Between the socket and the knee of a prosthetic leg, two angled steel fittings face each other. This part joins them and lets the fitter turn one against the other before clamping.

- Each fitting has a slit sleeve bored 22 mm, with a flat floor.
- With the stack at its right length, the two floors are 49 mm apart and the sleeves' ends 1 mm apart.
- Before clamping it must slide and turn by hand.
- Proof load at the gap: 130 N m of bending and 1.9 kN of compression. Twice that must not break it.
- Every gram above the knee is carried by the stump.
- Number needed: 400 a year.

Outside diameter and length follow from the sleeves: 21.97 mm, to slide in 22, and 49 mm, so that both ends stand on the floors. The open questions are the bore and the alloy.

A 16 mm bore leaves a 3 mm wall and a section modulus of 748 mm³. The proof load makes 174 MPa in bending and 11 MPa in compression, and twice that is 370 MPa. 6061 would yield, so it is 7075-T6. A solid bar would be about 40 % stronger but weigh 52 g where the tube weighs 25.

It is turned from bar in one setting and parted off. Chamfers of 0.6 mm lead it into the sleeves and keep its ends off any radius at their floors.

The model, in FreeCAD:

```python
"""Spacer tube."""

import FreeCAD as App
import Part
from FreeCAD import Vector

SIDES = (-1, 1)
RUNNING = 0.03  # comes off a shaft that turns or slides
STACK_L = 73
SLEEVE_FLOOR = 12
SPACER_D, SPACER_BORE = 22, 16  # 22 mm modular tube


def half_section(points):
    """The half section of a turned piece, from (radius, z) corners."""
    corners = [Vector(r, 0, z) for r, z in points]
    return Part.Face(Part.makePolygon(corners + corners[:1]))


def broken(points, *corners, size):
    """The corners with those at the given indices chamfered."""
    out = []
    for k, corner in enumerate(points):
        if k in corners:
            here = Vector(corner[0], corner[1], 0)
            for step in SIDES:
                u, v = points[(k + step) % len(points)]
                way = Vector(u, v, 0) - here
                way.normalize()
                p = here + way * size
                out.append((p.x, p.y))
        else:
            out.append(corner)
    return out


def tube_section(outer, inner, foot, top, size):
    return broken([(inner / 2, foot), (outer / 2, foot), (outer / 2, top), (inner / 2, top)], 0, 1, 2, 3, size=size)


SPACER_SECTION = tube_section(SPACER_D - RUNNING, SPACER_BORE, SLEEVE_FLOOR, STACK_L - SLEEVE_FLOOR, 0.6)

result = half_section(SPACER_SECTION).revolve(Vector(0, 0, 0), Vector(0, 0, 1), 360)
Part.show(result)
```
